Two of these press a drive tray sideways against one wall of its bay, to stop it rattling; that makes 1,000,000 a year.

Heights are measured outward from a flat steel wall that backs the spring. A plastic rail 2.5 thick lies on that wall. It has a window 28.5 long and 3.2 wide through which the spring works, and around it, on the wall side, a seat 33 long, 3.2 wide and 0.4 deep that traps the ends but lets them slide.

- The bay's wall is 3.1 from the steel; there each spring pushes with 1 to 4 N.
- The tray may be forced over until the bay's wall touches the rail, at 2.5. The spring must recover.
- The bay's edge slides along it lengthwise, in both directions, 100 times.
- Dry air, 10 to 40 °C.

The seat sets the thickness: 0.25 mm strip has 0.15 of play in a depth of 0.4, which the tips of the feet need. I take 301 spring steel, 3 wide, stamped in a progressive die with its length along the grain, and tumbled to take off the burrs.

The shape is a shallow arch between two flat feet. It is 32 long, so each foot reaches 1.75 past the window and still has 0.5 to slide as the arch flattens. The sides rise at 24°, an easy ramp both ways, and meet in a crest of 24 mm radius that will not dig into the bay.

The free height is 3.75, so the bay presses it by 0.65. As a beam on a 26 mm span, its ends free to tilt, that gives 48 E I d / L³ = 1.3 N, and 6 E t d / L² = about 270 MPa. Pressed level with the rail, 1.25 mm, the stress is about 530 MPa.

In the seat, though, the ends are free to tilt only at first. They turn by 3 d / L, which lifts the tips of the feet, 2.7 long, and at d = 0.48 the tips have used up their 0.15 of play. From there on the rail clamps them. That makes the spring up to four times as stiff, and each further millimetre adds up to twice the stress. If the rail does not give, the push in the bay comes to at most 1.0 + 4 × 2.03 × 0.17 = 2.4 N, and the stress level with the rail to 200 + 2 × 422 × 0.77 = about 850 MPa. So the push lies between 1.3 and 2.4 N, within the 1 to 4 allowed, and the spring recovers, as hard 301 yields at roughly 950 MPa.

Strip of 0.3 would not do. Even at a free height of 3.73 its tips would lift by 0.19 in the bay, where the seat leaves 0.1. Clamped by a firm rail, it would push with about 4.5 N, over the 4 allowed, and level with the rail the stress would come to about 950 MPa, with nothing in hand.

The model, in CadQuery:

```python
"""Leaf spring. x points outward from the steel wall, which lies at x = -0.125; y runs along the strip."""

from math import cos, radians, sin, tan
import cadquery as cq

# The thickness leaves the tips of the feet 0.15 to lift in the rail's seat
LEAF_T, LEAF_W, LEAF_L, LEAF_SPAN, LEAF_SLOPE, LEAF_R = 0.25, 3, 32, 26, 24, [1.5, 24, 1.5]

slope = radians(LEAF_SLOPE)
foot_r, crown_r = LEAF_R[0] + LEAF_T / 2, LEAF_R[1] + LEAF_T / 2  # radii of the middle line
foot_y = -LEAF_SPAN / 2 - foot_r * tan(slope / 2)  # centre of the foot bend, at x = foot_r
crown_x = LEAF_SPAN / 2 * tan(slope) - crown_r / cos(slope)  # centre of the crown bend, at y = 0

# Up the convex side of the crown, then back down the concave side
section = cq.Workplane("XY").moveTo(LEAF_T / 2, -LEAF_L / 2)
for d, s in ((LEAF_T / 2, 1), (-LEAF_T / 2, -1)):
    foot_end_x = foot_r - (foot_r - d) * cos(slope)
    foot_end_y = s * (foot_y + (foot_r - d) * sin(slope))
    crown_end_x = crown_x + (crown_r + d) * cos(slope)
    crown_end_y = s * (crown_r + d) * sin(slope)
    section = (
        section.lineTo(d, s * foot_y)
        .tangentArcPoint((foot_end_x, foot_end_y), relative=False)
        .lineTo(crown_end_x, -crown_end_y)
        .tangentArcPoint((crown_end_x, crown_end_y), relative=False)
        .lineTo(foot_end_x, -foot_end_y)
        .tangentArcPoint((d, -s * foot_y), relative=False)
        .lineTo(d, s * LEAF_L / 2)
        .lineTo(-d, s * LEAF_L / 2)
    )

result = section.close().extrude(LEAF_W / 2, both=True)
```
